- Rear panel of a robot arm's base. All power, signals and air enter through it, and it comes off when the battery on its circuit board is changed.
- Datum: panel centre, x to the right and y up, seen from inside.
- Base: window 142×78 in a face 174 wide and 109 high; M4 threads at (±77,0), (±77,±43).
- Main connector, outside: body needs 86×35 at (0,18); its M4 screws at (±51.5,2), (±51.5,34) come from outside and need threads here.
- Two M10 air unions at (60,−11.5), (60,−29.5).
- Circuit board, inside, its back 8 mm from the panel's outer face: M3 at x=−61.5 and 45.5, y=−31.5 and −6.5.
- Earth terminal M5 at (−62,28).
- The cable plug is pushed and pulled by hand.
- Splash outside, dry inside. Yearly number: 300.

The threads for the connector, the board and the earth wire have to stay put when someone works from one side only. So the connector's nuts, the board's standoffs and the earth stud are pressed into the sheet. That asks for a metal softer than steel hardware: 5052 aluminium, 3 mm thick, which also stays stiff round a cutout half the panel's width.

The outline, 168 × 100 mm, stays inside the base's rear face and overlaps the window by 13 mm at the sides and 11 mm above and below, which gives a gasket its land. A laser cuts the outline, the connector's opening, the screw holes and the 10.5 mm air holes. The holes for pressed hardware are drilled in a jig, because their grip depends on the diameter. Then the panel is deburred and painted, with the holes for pressed hardware plugged and a 12 mm spot round the earth stud's hole masked on the inside: paint would spoil the hardware's grip, and the earth terminal must lie on bare metal. The hardware is pressed in last.

CAD program (OpenSCAD, mm):

```openscad
// Connector plate.

$fn = 96;

CLEAR = 4.5;

function mirrored(points) = concat(points, [for (p = points) if (p.x != 0) [-p.x, p.y]]);

PANEL_T = 3;
PANEL_W = 168;
PANEL_H = 100;
HAN_Z = 18;     // size 16B bulkhead housing
HAN_SCREWS = [103, 32];
HAN_CUTOUT = [86, 35];
BOARD_W = 116;
BOARD_H = 34;
BOARD_AT = [-8, -19];
BOARD_HOLES = mirrored([for (y = [4.5 - BOARD_H / 2, BOARD_H / 2 - 4.5]) [BOARD_W / 2 - 4.5, y]]);
AIR_INLETS = [[60, -29.5], [60, -11.5]];
PANEL_SCREWS = mirrored([for (y = [-43, 0, 43]) [77, y]]);
PANEL_EARTH = [-62, 28];

CLINCH = 5.4;   // shank of the press-in nuts
HAN_BOLTS = mirrored([for (s = [-1, 1]) [HAN_SCREWS.x / 2, s * HAN_SCREWS.y / 2]]);
STANDOFF_D = 4.2;
STUD_D = 5;

module oblong(w, h, r) {
    offset(r = r)
        square([w - 2 * r, h - 2 * r], center = true);
}

module holes(at, d) {
    for (p = at)
        translate(p)
            circle(d = d);
}

module panel_flat() {
    difference() {
        oblong(PANEL_W, PANEL_H, 4);
        holes(PANEL_SCREWS, CLEAR);
        translate([0, HAN_Z])
            oblong(HAN_CUTOUT.x, HAN_CUTOUT.y, 2);
        holes(AIR_INLETS, 10.5);
        translate(BOARD_AT)
            holes(BOARD_HOLES, STANDOFF_D);
        translate([0, HAN_Z])
            holes(HAN_BOLTS, CLINCH);
        holes([PANEL_EARTH], STUD_D);
    }
}

linear_extrude(height = PANEL_T)
    panel_flat();
```
